At the end of each arm of a platform's upper frame, two actuator legs push on a thick bottom pad. Side walls must carry that push up and back into the arm. There are two walls to an arm, 36 a year.

Datum: x out from the platform's axis, z up from the frame's underside. The pad's top is at z = 38, and the roof's underside at z = 250. The arm's deeper side web ends at x = 2290, where the wall joins it. The roof ends at x = 2975, and from there a sloping nose plate runs down to x = 3125 at the pad. Pad and roof reach 410 mm from the arm's middle; the wall's outer face belongs at 395 mm.

Each leg can push with 285 kN before its relief valve opens. At worst, with both fully out, the two legs together push with 507 kN vertically, centred at x = 2740. Sea air; all joints are welded.

The wall works in shear. Each of the two carries half of 507 kN, and at the joint to the arm that is 253.5 kN on a height of 212 mm. In 10 mm S355 plate the mean shear stress is 120 MPa, against a shear yield of about 205 MPa.

I leave the plate solid. It is only 212 mm high, and a hand hole would take much of the section just where the legs push.

The outline is a rectangle with one slanted end: 835 mm long at the pad, 685 mm at the roof. The slant lets the nose plate lie flat on the edge. With its outer face at 395 mm, the wall leaves 15 mm of pad and roof outside it, room for a fillet weld. The piece is flat and the same on both faces, so one cut part serves either side.

The part in build123d (millimetres):

```python
"""Tip web, drawn lying flat: x is the brief's x, y is its height z, and the thickness runs along the program's z."""

from build123d import *

PAD_T = 38
SKIN_T = 10
KNEE_R = 2290
BROW_R = 2975
TIP_H = 250
NOSE_R = 3125


def rounded(points):
    """An outline through (x, y) or (x, y, corner radius)."""
    if sum(a[0] * b[1] - a[1] * b[0] for a, b in zip(points, [*points[1:], points[0]])) < 0:
        points = points[::-1]
    with BuildSketch() as outline:
        Polygon(*(p[:2] for p in points), align=None)
        for x, y, radius in (p for p in points if len(p) == 3):
            fillet(outline.vertices().sort_by_distance((x, y, 0))[0], radius)
    return outline.sketch


with BuildPart() as web:
    extrude(rounded([(KNEE_R, PAD_T), (NOSE_R, PAD_T), (BROW_R, TIP_H), (KNEE_R, TIP_H)]), amount=SKIN_T)

result = web.part
```
